The hand presses this cover down over a stamp's base. Heights are from the paper at rest, distances from the middle. The base measures 59.4 x 29.6 mm at the foot and narrows 0.5° a side; its ends rise to 55 mm over a 21 mm width, its long walls to 49 mm. From 23.5 mm out, the long walls bow in on a 9.8 mm radius, to 12.6 mm from the middle at the ends. The cover moves 22.8 mm and must land on the ends after 24.3 mm. It holds a 3 mm axle at 28.2 mm, from 34 mm left (with a head 3.4 mm across and 3 mm long) to 33.2 mm right. A spring 13 mm across, 38.6 mm long, stands at 42.6 mm and pushes with 12 N when the cover is 22.8 mm down. A tray 54.6 mm wide, top at 41 mm, must slide out when the cover is 3.2 mm down. Lock rockers 10 mm wide turn 31.4 mm out, at 38.4 mm. A 53 mm long, 1.2 mm thick window covers a card of 52.4 x 19 x 0.3 mm on top; it snaps in with four hooks at its lower corners, 4.4 mm long, 1.2 mm high and 0.6 mm deep. Palm: 200 N. Yearly: 500,000.

ABS is tough enough for a palm's blow and moulds with a good outer face. The long walls are 1.8 mm thick and the ends 1.7 mm behind their dished panels, thicker where they carry axle and rockers. The right axle hole, 2.2 mm deep, sees 94 N / (2.2 x 3 mm²) = 14 MPa on average, and more at its edge.

Thin ribs, not whole walls, slide on the base. Their draft matches the base's, so the play is about 0.2 mm at the paper and 0.4 mm at rest. Ribs in the legs' corners guide it front to back.

The long walls are cut away 20.7 mm high, which leaves a leg at each end and clears the tray's top by 1.7 mm when the cover is 3.2 mm down. Four shoulders inside land on the base's ends. Four ribs under the roof funnel the spring to its seat.

D-shaped trunnions stand in each end opening for the rocker. The window's seat is sunk 1.2 mm, with a 0.4 mm recess for the card.

The part in FreeCAD (millimetres):

```python
"""Housing. Z is measured from the lower edge of its legs, 25.2 mm above the paper at rest."""

import FreeCAD as App
import Part
from FreeCAD import Vector
from math import cos, radians, sin, tan

DRAFT, PLAY = 0.5, 0.2
BASE_X = 29.7
BASE_Y = 14.8
BASE_FLAT_X, BASE_CORNER_Y = 23.5, 12.6
BOW_R = ((BASE_X - BASE_FLAT_X) ** 2 + (BASE_Y - BASE_CORNER_Y) ** 2) / (2 * (BASE_Y - BASE_CORNER_Y))  # of the long walls' ends
BASE_END_WALL = 2.3
EAR_Z = 55
ROOF_Z = 41
RIB_T, WEB_T, ROOT_R, LEAD_IN = 1.3, 1, 0.4, 0.5
TRAY_FLOOR = 1.4
PAD_T = 6
PAD_Z = ROOF_Z - TRAY_FLOOR - PAD_T
DIE_OFFSET = 5.4  # axle to printing face
AXLE_D = 3
AXLE_X = 33.2
AXLE_TIGHT = 0.04
HEAD_D = 3.4
PIVOT_Z = PAD_Z - DIE_OFFSET
STROKE = PIVOT_Z - DIE_OFFSET  # from pad to paper
OVERTRAVEL = 1.5
LEG_Z = 25.2
WALL, END_WALL, SIDE_DRAFT, END_DRAFT = 1.8, 2.5, 0.7, 1
SECTIONS = [(24.5, 35, 59, 8), (27, 34.5, 58.9, 7.8), (29.5, 32.9, 58.4, 7.1),  # x, depth, height, shoulder radius
            (31.5, 30.9, 57.4, 6.3), (33.2, 28.7, 55.8, 5.5), (34.3, 26.8, 54, 4.8)]
FLAT_X, DEPTH, HEIGHT, SHOULDER_R = SECTIONS[0]
END_X = SECTIONS[-1][0]
CUTOUT_X, CUTOUT_H, CUTOUT_R, LEG_R = 27.9, 20.7, 1.5, 2.5
DISH_W, DISH_H, DISH_Z, DISH_R, DISH_DEPTH, DISH_SLOPE = 24.4, 48.6, 4.2, 4, 0.8, 18
GROOVE_Z, GROOVE_PITCH, GROOVE_R, GROOVE_W, GROOVE_DEPTH = 36.6, 4.2, 36, 1.5, 0.7
BUMP_W, BUMP_H, BUMP_PROUD, BUMP_R = 15, 2.8, 1.2, 4.6
OPENING_W, OPENING_Z = 10.4, 6.3
JAMB_X, JAMB_W = 31, 12.4
GUIDE_RIB_X, GUIDE_RIB_Y, GUIDE_RIB_T = 18, 8.5, 0.9
GUIDE_RAMP, CORNER_RIB_ANGLE = 20, 58  # degrees
GUIDE_PLAY = 0.15  # base and ribs have the same draft: this play on the paper, 0.37 at rest
STOP_Z, STOP_T = EAR_Z - LEG_Z + STROKE + OVERTRAVEL, 1.5
ROCKER_X = 31.4
ROCKER_Z = 38.4
BACK_X = -1.5
HEEL_X = 0.9
TRUNNION_D, TRUNNION_GAP = 2.4, 8.4
LIP, LIP_H = [(BACK_X, 2.65), (-0.4, 2.65), (HEEL_X, 2.2)], 2.3  # half plan of the lip that the rocker's two spring leaves straddle
INDEX_X, INDEX_T, INDEX_Z, NAIL_GAP = 26.5, 1.2, 51.1, 1.2
GRIP_L = 4.4
HOOK_H, HOOK_DEPTH = 1.2, 0.6
CARD_W = 19
CARD_RECESS = 0.4
SHOULDER_Z = HEIGHT - SHOULDER_R
SHOULDER_Y = DEPTH / 2 - SHOULDER_Z * tan(radians(SIDE_DRAFT)) - SHOULDER_R
SKIRT_Y = SHOULDER_Y + SHOULDER_R - INDEX_T
CARD_Z, CEILING_Z = HEIGHT - INDEX_T - CARD_RECESS, HEIGHT - INDEX_T - WALL
SPRING_D = 13
FUNNEL_W, FUNNEL_H = 5, 7


def rounded(corners):
    """Closed outline around corners, each a point and a radius."""
    turns = []
    for i, (corner, radius) in enumerate(corners):
        back = (corners[i - 1][0] - corner).normalize()
        ahead = (corners[(i + 1) % len(corners)][0] - corner).normalize()
        half = back.getAngle(ahead) / 2
        reach = radius / tan(half)
        middle = corner + (back + ahead).normalize() * (radius / sin(half) - radius)
        turns.append((corner + back * reach, middle, corner + ahead * reach))
    edges = []
    for i, (start, middle, end) in enumerate(turns):
        edges.append(Part.LineSegment(turns[i - 1][2], start).toShape())
        if corners[i][1] > 0:
            edges.append(Part.Arc(start, middle, end).toShape())
    return Part.Wire(edges)


def trapezoid(width, height, lean, z=0, foot_r=0, top_r=0):
    """Trapezoid that stands at height z, with both sides leaning inward."""
    foot = width / 2
    top = foot - height * tan(radians(lean))
    return rounded([
        (Vector(0, -foot, z), foot_r),
        (Vector(0, foot, z), foot_r),
        (Vector(0, top, z + height), top_r),
        (Vector(0, -top, z + height), top_r),
    ])


def arch(inset=0, depth=DEPTH, height=HEIGHT, radius=SHOULDER_R):
    """Cross section of the housing: leaning walls under round shoulders."""
    return trapezoid(depth - 2 * inset, height - inset, SIDE_DRAFT, top_r=radius - inset)


def crown(outer, inner, above, length):
    """The band over the housing's top, between two depths under its skin."""
    along = Vector(length, 0, 0)
    return (
        Part.Face(arch(outer)).extrude(along)
        .cut(Part.Face(arch(inner)).extrude(along))
        .cut(Part.makeBox(length, 2 * DEPTH, 2 * above, Vector(0, -DEPTH, -above)))
    )


def leaning(x, angle):
    return App.Placement(Vector(x, 0, 0), App.Rotation(Vector(0, 1, 0), -angle))


def half_body(wall=0, end_wall=0):
    """Right half of the housing's body or, with walls, of the room inside it."""
    sections = []
    for x, *sizes in SECTIONS:
        share = (x - FLAT_X) / (END_X - FLAT_X)
        outline = arch(wall, *sizes)
        outline.Placement = leaning(x - share ** 2 * end_wall, share * END_DRAFT)
        sections.append(outline)
    end = Part.makeLoft(sections, True, False, False, 8)
    return Part.Face(arch(wall)).extrude(Vector(FLAT_X, 0, 0)).fuse(end)


def drafted_rib(length, width, height=HEIGHT, draft=DRAFT):
    """Upright rib that grows by the draft on all sides, with sharp corners."""
    x, y = length / 2, width / 2
    growth = height * tan(radians(draft))
    rib = Part.makeWedge(
        -x, 0, -y, -y - growth, -x - growth,
        x, height, y, y + growth, x + growth,
    )
    return rib.rotated(Vector(0, 0, 0), Vector(1, 0, 0), 90)


def half_room():
    # the roof steps down under the index window
    room = half_body(WALL, END_WALL).cut(
        crown(0, INDEX_T + WALL, INDEX_Z - NAIL_GAP - RIB_T, INDEX_X + WALL)
    )
    # ribs that slide on the base
    for side in (1, -1):
        end_rib = drafted_rib(END_WALL, GUIDE_RIB_T).translated(
            Vector(BASE_X + GUIDE_PLAY + END_WALL / 2, side * GUIDE_RIB_Y, 0)
        )
        side_rib = drafted_rib(GUIDE_RIB_T, WALL).translated(
            Vector(GUIDE_RIB_X, side * (BASE_Y + GUIDE_PLAY + WALL / 2), 0)
        )
        corner_rib = (  # in the leg's corner, where the base's long wall bows in
            drafted_rib(END_WALL, GUIDE_RIB_T)
            .translated(Vector(BOW_R + PLAY + END_WALL / 2, 0, 0))
            .rotated(Vector(0, 0, 0), Vector(0, 0, 1), side * CORNER_RIB_ANGLE)
            .translated(Vector(BASE_FLAT_X, side * (BASE_Y - BOW_R), 0))
        )
        for rib in (end_rib, side_rib, corner_rib):
            room = room.cut(rib)
    # the long walls' ribs end in ramps, which ride over the base's edges under the tray
    ramps = trapezoid(2 * (BASE_Y + LEAD_IN), WALL, GUIDE_RAMP, CUTOUT_H)
    room = room.fuse(Part.Face(ramps).extrude(Vector(FLAT_X, 0, 0)))
    # the wall is thicker where it carries axle and rocker
    room = room.cut(drafted_rib(WALL, JAMB_W).translated(Vector(JAMB_X + WALL / 2, 0, 0)))
    # shoulders that land on the base and take the rest of the hand's force
    for y in (GUIDE_RIB_Y, -GUIDE_RIB_Y):
        stop = drafted_rib(END_WALL, STOP_T, HEIGHT - STOP_Z).translated(
            Vector(BASE_X - BASE_END_WALL + END_WALL / 2, y, STOP_Z)
        )
        room = room.cut(stop)
    return room


def cutout():
    """The long walls are cut away in front of the tray, which leaves a leg at each end."""
    corners = [(END_X, -1, 0), (END_X, 0, 0), (CUTOUT_X, 0, LEG_R), (CUTOUT_X, CUTOUT_H, CUTOUT_R)]
    corners += [(-x, z, radius) for x, z, radius in reversed(corners)]
    outline = rounded([(Vector(x, -DEPTH, z), radius) for x, z, radius in corners])
    return Part.Face(outline).extrude(Vector(0, 2 * DEPTH, 0))


def rocker_opening():
    height = CUTOUT_H - OPENING_Z
    opening = Part.makeBox(
        END_X - BASE_X, OPENING_W, height, Vector(BASE_X, -OPENING_W / 2, OPENING_Z)
    )
    # a D-shaped trunnion stays at each side
    radius = TRUNNION_D / 2
    bottom, top = Vector(0, 0, -radius), Vector(0, 0, radius)
    outline = Part.Wire([
        Part.Arc(bottom, Vector(radius, 0, 0), top).toShape(),
        Part.makePolygon([top, Vector(-TRUNNION_D, 0, radius), Vector(-TRUNNION_D, 0, -radius), bottom]),
    ])
    trunnion = (
        Part.Face(outline)
        .extrude(Vector(0, OPENING_W, 0))
        .translated(Vector(ROCKER_X, -OPENING_W / 2, ROCKER_Z - LEG_Z))
    )
    gap = Part.makeBox(
        2 * TRUNNION_D, TRUNNION_GAP, height,
        Vector(ROCKER_X - TRUNNION_D, -TRUNNION_GAP / 2, OPENING_Z),
    )
    # and on the sill a lip, its detent and stop
    points = [Vector(ROCKER_X + x, -y, OPENING_Z) for x, y in LIP]
    points += [Vector(ROCKER_X + x, y, OPENING_Z) for x, y in LIP[::-1]]
    lip = Part.Face(Part.makePolygon(points + points[:1])).extrude(Vector(0, 0, LIP_H))
    return opening.cut(trunnion).fuse(gap).cut(lip)


housing = half_body()
end_face = max(housing.Faces, key=lambda f: f.CenterOfMass.x)
end_edges = sorted(end_face.Edges, key=lambda e: e.CenterOfMass.z)[1:]  # all but the lowest
housing = housing.makeFillet(1, end_edges).cut(half_room())

# dished end panel
inset = DISH_DEPTH / tan(radians(DISH_SLOPE))
lean = radians(SIDE_DRAFT)
rim = trapezoid(DISH_W, DISH_H, SIDE_DRAFT, DISH_Z, DISH_R, DISH_R)
panel = trapezoid(
    DISH_W - 2 * inset * (tan(lean) + 1 / cos(lean)), DISH_H - 2 * inset,
    SIDE_DRAFT, DISH_Z + inset, DISH_R - inset, DISH_R - inset,
).translated(Vector(-DISH_DEPTH, 0, 0))
dish = Part.makeLoft([rim, panel], True, True)
dish = dish.makeFillet(DISH_R, min(dish.Faces, key=lambda f: f.CenterOfMass.x).Edges)
dish.Placement = leaning(END_X, END_DRAFT)
housing = housing.cut(dish)

for z in (GROOVE_Z + i * GROOVE_PITCH for i in range(3)):  # grip grooves
    root = END_X - z * tan(radians(END_DRAFT)) - DISH_DEPTH - GROOVE_DEPTH
    far = root + 2 * GROOVE_R  # the ring's seam stays clear of the housing
    profile = Part.makePolygon([
        Vector(far, 0, z),
        Vector(far - 2 * GROOVE_DEPTH, 0, z - GROOVE_W),
        Vector(far - 2 * GROOVE_DEPTH, 0, z + GROOVE_W),
        Vector(far, 0, z),
    ])
    groove = Part.Face(profile).revolve(Vector(root + GROOVE_R, 0, 0), Vector(0, 0, 1), 360)
    housing = housing.cut(groove)

housing = housing.cut(cutout())
front_edge = min(housing.Edges, key=lambda e: e.CenterOfMass.y)
back_edge = max(housing.Edges, key=lambda e: e.CenterOfMass.y)
housing = housing.makeFillet(ROOT_R, [front_edge, back_edge])  # runs on around the legs
housing = housing.cut(rocker_opening())

# seat of the index window, with the card's recess
card_w = CARD_W + 3 * PLAY
card = Part.makeBox(INDEX_X + PLAY, card_w, INDEX_T, Vector(0, -card_w / 2, CARD_Z))
housing = housing.cut(crown(-1, INDEX_T, INDEX_Z - NAIL_GAP, INDEX_X + PLAY)).cut(card)

# grooves for the window's hooks
for y in (-SKIRT_Y, SKIRT_Y):
    hook = Part.makeBox(
        GRIP_L + 2 * PLAY, 2 * HOOK_DEPTH + PLAY, HOOK_H + PLAY,
        Vector(INDEX_X - GRIP_L - PLAY, y - HOOK_DEPTH - PLAY / 2, INDEX_Z - 1.5 * PLAY),
    )
    housing = housing.cut(hook)
housing = housing.fuse(housing.mirror(Vector(0, 0, 0), Vector(1, 0, 0)))

for diameter, x in ((AXLE_D, AXLE_X), (HEAD_D, -END_X)):  # a blind hole for the axle's tip, an open one for its head
    housing = housing.cut(
        Part.makeCylinder(
            (diameter - AXLE_TIGHT) / 2, abs(x), Vector(0, 0, PIVOT_Z - LEG_Z), Vector(x, 0, 0)
        )
    )

# thumb bump
front = -DEPTH / 2 + (CUTOUT_H + 2 * BUMP_H) * tan(radians(SIDE_DRAFT))
bump_z = CUTOUT_H + BUMP_H
left, right = Vector(-BUMP_W / 2, front, bump_z), Vector(BUMP_W / 2, front, bump_z)
root = Vector(0, ROOT_R, 0)
bump = Part.Face(Part.Wire([
    Part.Arc(left, Vector(0, front - BUMP_PROUD, bump_z), right).toShape(),
    Part.makePolygon([right, right + root, left + root, left]),
]))
bump_axis_y = front - BUMP_PROUD + BUMP_R
housing = housing.fuse(bump.extrude(Vector(0, 0, -BUMP_H))).fuse(
    bump.revolve(Vector(0, bump_axis_y, bump_z), Vector(-1, 0, 0), 50)
)

# four ribs funnel the spring to its seat
taper = FUNNEL_H * tan(radians(1))
rib = drafted_rib(FUNNEL_W - 2 * taper, RIB_T - 2 * taper, FUNNEL_H, 1)
inner_edge = min(rib.Edges, key=lambda e: e.CenterOfMass.x + e.CenterOfMass.z)
rib = rib.makeChamfer(FUNNEL_W - WEB_T, [inner_edge]).translated(
    Vector(SPRING_D / 2 + PLAY + FUNNEL_W / 2, 0, CEILING_Z - FUNNEL_H)
)
for angle in (45, 135, 225, 315):
    housing = housing.fuse(rib.rotated(Vector(0, 0, 0), Vector(0, 0, 1), angle))

result = housing.removeSplitter()
Part.show(result)
```
